Front cover of a wall-side charging dock; mains voltage is inside. Datum: the back plate's front face for depth, the dock's middle for x, the floor for z.

A charger, 160 wide, 95 high and 40 deep, sits on the plate at z 230. Four posts end at depth 90, at x ±131, z 45 and 300, each with an M4 stud 6 mm longer. The mains inlet faces right at x 143, z 62, depth 28, with a 31 × 24 face.

The contact block screws on from behind at x ±45, z 116, seated at depth 148. Its 73 × 59 face must show at depth 161. The robot's round skirt, radius 245, stops at depth 171. Allow 40 N on the contacts. A reed switch, 32 × 12, needs a flat place inside the front at x 22, z 158.

The dock may be 200 deep and 400 high. 3,000 a year.

Mains inside calls for a flame-retardant grade, so this is ABS V0, moulded with 3 mm walls.

The box is 300 wide and 327 high, starts 7 mm above the floor and is only 104 mm deep, enough for charger and posts. Just the contacts need to reach further. A tapered nose brings them out to depth 160, with a tip 110 × 120 mm, 11 mm short of the skirt. Its slopes stiffen the front against the 40 N and draw from the mould easily. The box's sides have 1.5 degrees of draft.

A 74 × 60 window leaves 0.5 mm round the contact face. Two bosses with 2.8 mm pilot holes seat the block at depth 148 for tapping screws. The tip is high enough for the reed switch above the window.

Four 9 mm bosses meet the posts at depth 90 and take heat-set M4 inserts. The rim is open on the right for the inlet and whole everywhere else. A relief for the cord on the left would serve nothing, as the cord plugs in on the right, and one 8 mm deep and 62 to 78 mm long would leave a gap in front of the back plate, through which a wire could reach mains parts.

The model, in FreeCAD:

```python
"""Dock housing. y rises toward the wall, and the back plate's front face is at y = 416: depth is 416 - y."""

import FreeCAD as App
import Part
from FreeCAD import Vector
from math import cos, radians, sin, tan

CONTACT_ZS = (131, 101)
DOCK_W, DOCK_H, DOCK_FRONT, DOCK_BACK, DOCK_FOOT = 300, 327, 312, 416, 7
DOCK_CORNER, DOCK_EDGE, DOCK_WALL, DOCK_DRAFT = 18, 8, 3, 1.5
NOSE_TOP, NOSE_Y, NOSE_WINDOW = 195, 256, (74, 60)
NOSE_W, NOSE_TIP = 236, (110, 120)
BOSS_D = 7
PILOT_D = 2.8
INSERT_BOSS_D = 9
INSERT_D = 5
DOCK_BOSSES = [(131, 45), (131, 300)]
DOCK_POST_L = 90
DOCK_BLOCK_Y = NOSE_Y + 12
DOCK_BLOCK_SCREW_X = 45
DOCK_BLOCK_Z = sum(CONTACT_ZS) / 2
INLET_Y = 388
INLET_Z = 62
INLET_X = 143
INLET_FACE = (31, 24)


def rounded_rectangle(y, z, width, height, radius):
    """An upright rounded rectangle at y, centred on x = 0 and the given z."""
    arcs = []
    for side, up, start in ((1, 1, 0), (-1, 1, 90), (-1, -1, 180), (1, -1, 270)):
        centre = Vector(side * (width / 2 - radius), y, z + up * (height / 2 - radius))
        arcs.append([centre + Vector(radius * cos(radians(start + a)), 0, radius * sin(radians(start + a)))
                     for a in (0, 45, 90)])
    edges = []
    for i, arc in enumerate(arcs):
        edges.append(Part.Arc(*arc).toShape())
        edges.append(Part.LineSegment(arc[2], arcs[(i + 1) % 4][0]).toShape())
    return Part.Wire(edges)


def both(points):
    """The points and their mirror images across x = 0."""
    return [(side * p[0], *p[1:]) for p in points for side in (1, -1)]


def holes(y, points, d, depth):
    """Cylinders whose mouths lie at y, and that run toward the dock's front."""
    return [Part.makeCylinder(d / 2, depth, Vector(x, y - depth, z), Vector(0, 1, 0)) for x, z in points]


def screw_bosses(y, points, length, d=BOSS_D):
    """Screw bosses; their mouths lie at y and their roots under it."""
    root = d / 2 + length * tan(radians(0.6))
    return [Part.makeCone(root, d / 2, length, Vector(x, y - length, z), Vector(0, 1, 0)) for x, z in points]


def dock_skin(inset):
    mid = DOCK_FOOT + DOCK_H / 2
    sections = []
    for y in (DOCK_BACK + inset, DOCK_FRONT + inset):
        less = inset + (DOCK_BACK - y) * tan(radians(DOCK_DRAFT))
        sections.append(rounded_rectangle(y, mid, DOCK_W - 2 * less, DOCK_H - 2 * less, DOCK_CORNER - less))
    skin = Part.makeLoft(sections, True, True)
    front = min(skin.Faces, key=lambda f: f.CenterOfMass.y)
    skin = skin.makeFillet(DOCK_EDGE - inset, front.Edges)

    nose = Part.makeLoft([
        rounded_rectangle(DOCK_FRONT + inset, (NOSE_TOP + DOCK_FOOT + 14) / 2,
                          NOSE_W - 0.6 * inset, NOSE_TOP - DOCK_FOOT - 14 - 1.2 * inset, 12),
        rounded_rectangle(NOSE_Y + inset, DOCK_BLOCK_Z - 8,
                          NOSE_TIP[0] - 0.6 * inset, NOSE_TIP[1] - 1.2 * inset, 12),
    ], True, True)
    skin = skin.fuse(nose)

    # The front is the only face with an inner wire: the foot of the nose
    front = next(f for f in skin.Faces if len(f.Wires) == 2)
    foot = min(front.Wires, key=lambda w: w.BoundBox.DiagonalLength)
    skin = skin.makeFillet(DOCK_WALL / 2 + inset, foot.Edges)
    tip = min(skin.Faces, key=lambda f: f.CenterOfMass.y)
    return skin.makeFillet(1.5 * DOCK_WALL - inset, tip.Edges)


def inlet_window():
    """The window of the mains inlet, in the right of the rim; the rest stays whole, to keep wires off the mains parts."""
    front, half = INLET_Y - INLET_FACE[0] / 2 - 2, INLET_FACE[1] / 2 + 2
    x = INLET_X - 3
    outline = Part.makePolygon([
        Vector(x, front, INLET_Z - half),
        Vector(x, DOCK_BACK + 1, INLET_Z - half - 3),
        Vector(x, DOCK_BACK + 1, INLET_Z + half + 3),
        Vector(x, front, INLET_Z + half),
        Vector(x, front, INLET_Z - half),
    ])
    return Part.Face(outline).extrude(Vector(20, 0, 0))


posts, block = DOCK_BACK - DOCK_POST_L, DOCK_BLOCK_Y
block_screws = both([(DOCK_BLOCK_SCREW_X, DOCK_BLOCK_Z)])
post_depth, block_depth = DOCK_BACK - DOCK_POST_L - DOCK_FRONT - DOCK_WALL, DOCK_BLOCK_Y - NOSE_Y - DOCK_WALL

housing = dock_skin(0).cut(dock_skin(DOCK_WALL))
housing = housing.fuse(screw_bosses(posts, both(DOCK_BOSSES), post_depth + 1, INSERT_BOSS_D))
housing = housing.cut(holes(posts, both(DOCK_BOSSES), INSERT_D, post_depth))
housing = housing.fuse(screw_bosses(block, block_screws, block_depth + 1))
housing = housing.cut(holes(block, block_screws, PILOT_D, block_depth))
nose_window = Part.Face(rounded_rectangle(NOSE_Y - 1, DOCK_BLOCK_Z, *NOSE_WINDOW, 5))
housing = housing.cut(nose_window.extrude(Vector(0, DOCK_WALL + 2, 0)))
housing = housing.cut(inlet_window())

result = housing
Part.show(result)
```
